An air cylinder raises and lowers a robot arm that runs on its own rail. Rod and rail are never quite in line, so the arm's foot plate must hang on the rod without being forced sideways. This part makes that link; two go into each robot, 600 a year.

- Rod: vertical, thread M10 x 1.25, entering the plate from above and ending 1 mm below its underside.
- Foot plate: aluminium, 12 thick, with a 15 mm bore.
- Misalignment to absorb: 0.4 mm in any direction.
- Lost motion along the rod: 0.2 mm at most.
- Above the plate, a 20 mm washer and a thin nut on the rod lock the part in place.
- Force: 240 N down, 200 N up, reversing every few seconds.
- Room under the plate: 15 mm around the axis, 15 mm deep, and open on the side away from the arm's middle, where a spanner can come in.
- Indoors, with oil mist.

The plate has to be trapped lengthwise and free sideways. A threaded sleeve with a head does both. Its 14 mm barrel leaves 0.5 mm all round in the 15 mm bore. It stands 12.1 mm above the head, so the washer locks against the barrel's end and the 12 mm plate keeps 0.1 mm of play. Barrel length and plate thickness must each be held to ±0.04 mm, finish included, which keeps the play between 0.02 and 0.18 mm; at a general ±0.2 mm the washer could clamp the plate.

Upward pull goes through the head. At 22 mm across flats it bears on about 240 mm² of aluminium: 200 N / 240 mm² = 0.8 MPa, low enough for a joint that slides a little on every stroke. The hexagon also takes the spanner while the nut is tightened, and at 5 mm high it fits the room below.

Hexagon bar in C45 gives the head for nothing: barrel, 0.5 mm chamfer and the M10 x 1.25 through thread are made in one chucking. The rod ends 1 mm into the head, so the 2 mm wall around the thread carries the upward pull as well as the nut's clamping: 200 N / 75 mm² = 2.7 MPa, little for C45. Blackening suits an oily hall.

CAD program (CadQuery, mm):

```python
"""Rod sleeve."""

import math
import cadquery as cq

LEAD_IN = 0.5
PLATE_T = 12
ROD_THREAD = 10
SLEEVE_D, SLEEVE_HEAD, SLEEVE_FLOAT = 14, (22, 5), (0.5, 0.1)  # the arm hangs on a sleeve nut that floats in its foot, sideways and along


def sleeve_nut(head, d, plate, thread):
    """Origin on its head's shoulder. It is locked on a cylinder's rod, with a washer and a nut, and leaves the plate between them free."""
    (af, high), top = head, plate + SLEEVE_FLOAT[1]
    shank = cq.Workplane("XY").circle(d / 2).extrude(top).faces(">Z").edges().chamfer(LEAD_IN)
    return (
        cq.Workplane("XY")
        .polygon(6, 2 * af / math.sqrt(3))
        .extrude(-high)
        .union(shank)
        .faces(">Z")
        .workplane()
        .hole(thread)
    )


sleeve = sleeve_nut(SLEEVE_HEAD, SLEEVE_D, PLATE_T, ROD_THREAD)  # M10 x 1.25

result = sleeve
```
